- Closes one end of the long drip basin under a stainer's baths, watertight.
- Datum: this part's face toward the basin (y, positive outward) and the underside of the basin channel (z).
- Channel: stainless 316, 1.5 thick, 181 wide outside. It ends at y 0.
- The channel's side rims run on past the end and leave 184 clear between them. Their top is at z 67.
- Deck: top at z 65.5, its opening's edge at y 3.5. The basin hangs on the deck in sealant.
- At one end of the machine a guard strip stands on the deck from y 12 outward.
- Water, ethanol and xylene; at worst the basin is full to the deck.
- 600 a year.

Water pressure is under 1 kPa, so tightness and corrosion decide this part. It is 316 sheet, 1.5 mm like the channel, so the two weld evenly. It is laser cut and folded once.

The wall is 67 mm high, from the channel's underside to the top of the side rims. At 183.5 mm wide it fits between those rims with 0.25 mm a side, a gap that weld can close. It also stands 1.25 mm proud of the channel on each side, which gives the bead a ledge.

The top folds outward as a rim 11.5 mm deep. The first 3.5 mm spans the deck's opening and the remaining 8 mm lies on the deck as a seat for sealant. The rim stops 0.5 mm short of the guard strip.

The model, in OpenSCAD:

```openscad
// Basin end. Unlike in the brief, the channel's underside is at z 52.5 here,
// and y is positive into the basin, so the rim points to -y.

$fn = 96;

T = 1.5;
DECK = 118;
BASIN_X0 = 163;
BASIN_X1 = 341;
FLOOR = 54;
END_RIM = 11.5;

BEND = T;  // inside radius of the bend
WIDTH = BASIN_X1 - BASIN_X0 + 4 * T - 0.5;

// Points of a quarter circle, from +x to +y.
function quarter(centre, r, steps = $fn / 4) =
    [for (k = [0 : steps]) centre + r * [cos(90 * k / steps), sin(90 * k / steps)]];

function reversed(points) = [for (k = [len(points) - 1 : -1 : 0]) points[k]];

// Bent sheet, seen along x: an upright wall with a rim folded towards -y.
module profile() {
    centre = [-T - BEND, DECK - BEND];
    polygon(concat(
        [[0, FLOOR - T]],
        quarter(centre, BEND + T),
        [[-END_RIM, DECK + T], [-END_RIM, DECK]],
        reversed(quarter(centre, BEND)),
        [[-T, FLOOR - T]]
    ));
}

translate([-WIDTH / 2, 0, 0])
    rotate([90, 0, 90])
        linear_extrude(height = WIDTH)
            profile();
```
